Between a fixed post's shoulder and the inner ring of a large taper roller bearing lies a loose part, which carries about 19 kN: the 10 kN weight of everything that turns above, and 9 kN more that the tapered bearings make of their side load. The post is 110.02 mm across at the bearing. Its shoulder, the datum, is the top of a collar 132 mm across, and an 8 mm fillet runs from there into the post. The bearing's thin sealing washer lies 16 mm above the shoulder. The housing around is bored to 170 mm. In service the bearing must be drawn off upward with a puller. Yearly need: 150.

A bearing's own corner is far too small to pass an 8 mm fillet, so this ring bridges it. I turn it from C45 hollow bar, part it off and face it to 16 mm.

Its 110.2 mm bore slides over the bearing seat. At the bottom an 8 mm chamfer opens the bore to 126.2 mm and clears the fillet, so the ring sits flat on the shoulder. What is left to bear, from 126.2 to 132 mm, is 1,180 mm², and 19 kN presses it by about 16 MPa.

The outside is 142 mm. It stands 5 mm proud of the collar all round, which gives the puller's claws a lip to lift the ring and the bearing together, and it stays clear of the 170 mm housing.

CAD program (CadQuery, mm):

```python
"""Abutment ring. Bridges the post's fillet under the lower cone, and gives a puller its grip."""

import cadquery as cq

LOWER_SLEW_BEARING_BORE = 110
POST_FILLET = 8
ABUTMENT_D = 142
ABUTMENT_H = 16

inside = LOWER_SLEW_BEARING_BORE + 0.2
ring = (
    cq.Workplane("XY")
    .circle(ABUTMENT_D / 2)
    .circle(inside / 2)
    .extrude(ABUTMENT_H)
    .faces("<Z")
    .edges(cq.selectors.RadiusNthSelector(0))
    .chamfer(POST_FILLET)
    .faces("<Z")
    .edges(cq.selectors.RadiusNthSelector(-1))
    .chamfer(0.5)
    .faces(">Z")
    .edges()
    .chamfer(0.5)
)

result = ring
```
